- Grips one blade of an NH3 fuse and passes its current to a bar: 630 A in free air, 445 A in the shut enclosure.
- Datum: floor of the seat in the insulating base, at the M8 screw's axis.
- Fuse blade: 6 mm thick, 32 mm high, pushed in from the front until it fills heights 31 to 63 mm.
- Seat: 42.8 mm wide and 3 mm deep; it ends 17.2 mm outward of the screw.
- Bar: 30 x 6 mm, underside 3 mm up. It starts 12 mm inward of the screw and runs outward. The M8 screw clamps bar and clip.
- Ring spring: 30 mm outside, strip 6 x 2 mm, centre 33.5 mm up. It passes through both sides of the clip and hooks in from outside, 46.5 mm up, with noses 3 mm wide. It presses with about 130 N on a blade.
- Pulling the fuse puts 200 N on the clip, forward.
- 12,000 a year: six per enclosure.

The ring spring supplies the force, so the clip can be chosen for conducting: 3 mm copper, stamped, bent and silvered.

- **Floor:** 42 mm wide outside. With 3 mm walls and 3 mm inner bend radii, exactly 30 mm stays flat for the bar. A 5 mm heel lengthens the lap from 24 to 29 mm.
- **Jaws, 24 mm long:** their gap narrows from 5 mm at the neck to 4 mm near the top. A 6 mm blade spreads them, and they then lie flat on it. The tips flare to about 9 mm to lead the blade in.
- **Slots, 6.5 mm wide:** they pass the 6 mm ring. They cross two bends, so they are sawn after forming; punched earlier, they would distort. Holes of 4 mm take the ring's noses.
- **Weak spot:** beside the slots 2 x 17.5 x 3 = 105 mm² remain. That means 6 A/mm² at 630 A and 4.2 at 445 A. The stretch is short, and a heat run must confirm it.

CAD program (FreeCAD, mm):

```python
"""Fuse clip. Lyre contact for a blade 6 x 32, IEC 60269-2 NH3. The ring spring passes through the slots of both jaws,
and the floor runs on under the bar (the tongue) as a heel.
Z counts from the insulating base's underside, 26 below the floor of the clip's seat; Y runs outward from the screw's axis."""

import math

import FreeCAD as App
import Part
from FreeCAD import Vector

M8_CLEAR = 9
CLIP_L = 24
CLIP_T = 3
CLIP_W = 42
CLIP_Z = 26
CLIP_TOP = 89
HEEL_L, HEEL_Z, HEEL_R = 5, 37, 2
NECK_GAP, JAW_GAP = 5, 4  # the jaws lean together, so that they lie flat on the blade that spreads them
SHOULDER_Z, NECK_Z, FLARE_L, FLARE_ANGLE, FLARE_R = 43, 57, 7, 20, 6
FLARE_ROOT = ((JAW_GAP + CLIP_T) / 2, CLIP_TOP - FLARE_L)
FLARE_TIP = (FLARE_ROOT[0] + FLARE_L * math.sin(math.radians(FLARE_ANGLE)),
             FLARE_ROOT[1] + FLARE_L * math.cos(math.radians(FLARE_ANGLE)))
CLIP_CORNER = ((CLIP_W - CLIP_T) / 2, CLIP_Z + CLIP_T / 2)
CLIP_LINE = [(0, CLIP_CORNER[1]), CLIP_CORNER, (CLIP_CORNER[0], SHOULDER_Z), ((NECK_GAP + CLIP_T) / 2, NECK_Z), FLARE_ROOT, FLARE_TIP]
CLIP_SLOT_W, CLIP_SLOT_D, CLIP_SLOT_AT = 6.5, 40, (19, 53)  # sawn after forming, not punched
TONGUE_Z = CLIP_Z + CLIP_T
DIMPLE_D = 4
DIMPLE_Z = 72.5


def line(a, b):
    return Part.LineSegment(a, b).toShape()


def strip(corners, t, r):
    """The section of a strip of thickness t that is bent along its middle line with the inner radius r."""
    y = Vector(0, 1, 0)
    points = [Vector(x, 0, z) for x, z in corners]
    ways = [(q - p).normalize() for p, q in zip(points, points[1:])]
    radius = r + t / 2
    sides, starts, ends = [], [], []
    for s in (-t / 2, t / 2):
        edges = []
        at = points[0] + ways[0].cross(y) * s
        starts.append(at)
        for p, a, b in zip(points[1:], ways, ways[1:]):
            turn = a.getAngle(b) / 2
            setback = radius * math.tan(turn)
            bend_start = p - a * setback + a.cross(y) * s
            bend_mid = p + (b - a).normalize() * (radius / math.cos(turn) - radius) + (a + b).normalize().cross(y) * s
            bend_end = p + b * setback + b.cross(y) * s
            edges += [line(at, bend_start), Part.Arc(bend_start, bend_mid, bend_end).toShape()]
            at = bend_end
        ends.append(points[-1] + ways[-1].cross(y) * s)
        edges.append(line(at, ends[-1]))
        sides.append(edges)
    return Part.Face(Part.Wire(sides[0] + [line(*ends)] + sides[1][::-1] + [line(*starts)]))


half, heel = CLIP_L / 2, CLIP_L / 2 + HEEL_L

side_points = [(-half, 0), (heel, 0), (heel, HEEL_Z), (half, HEEL_Z), (half, 2 * CLIP_TOP), (-half, 2 * CLIP_TOP), (-half, 0)]
side = Part.Face(Part.makePolygon([Vector(-CLIP_W, y, z) for y, z in side_points])).extrude(Vector(2 * CLIP_W, 0, 0))
heel_edges = [e for e in side.Edges if abs(e.CenterOfMass.z - HEEL_Z) < 0.01 and e.BoundBox.XLength > CLIP_W]
side = side.makeFillet(HEEL_R, heel_edges)

# the slot is open toward the outside of the clip
slot_x, slot_z = CLIP_SLOT_AT
slot_r = CLIP_SLOT_D / 2
slot_y = -CLIP_SLOT_W / 2
slot_low, slot_high = Vector(slot_x, slot_y, slot_z - slot_r), Vector(slot_x, slot_y, slot_z + slot_r)
out_low, out_high = Vector(CLIP_W, slot_y, slot_z - slot_r), Vector(CLIP_W, slot_y, slot_z + slot_r)
slot = Part.Face(Part.Wire([
    Part.Arc(slot_low, Vector(slot_x - slot_r, slot_y, slot_z), slot_high).toShape(),
    line(slot_high, out_high),
    line(out_high, out_low),
    line(out_low, slot_low),
])).extrude(Vector(0, CLIP_SLOT_W, 0))

dimple = Part.makeCylinder(DIMPLE_D / 2, CLIP_W / 2, Vector(0, 0, DIMPLE_Z), Vector(1, 0, 0))

# one jaw with its half of the floor
section = strip(CLIP_LINE, CLIP_T, CLIP_T)
jaw = section.translated(Vector(0, -CLIP_L, 0)).extrude(Vector(0, 2 * CLIP_L, 0)).common(side)
tip_edges = [e for e in jaw.Edges
             if abs(e.CenterOfMass.x - FLARE_TIP[0]) < 0.01 and abs(e.CenterOfMass.z - FLARE_TIP[1]) < 0.01]
jaw = jaw.makeFillet(FLARE_R, tip_edges)
jaw = jaw.cut(slot).cut(dimple)

clip = jaw.fuse(jaw.mirror(Vector(0, 0, 0), Vector(1, 0, 0))).removeSplitter()
clip = clip.cut(Part.makeCylinder(M8_CLEAR / 2, TONGUE_Z - CLIP_Z, Vector(0, 0, CLIP_Z)))

result = clip
Part.show(result)
```
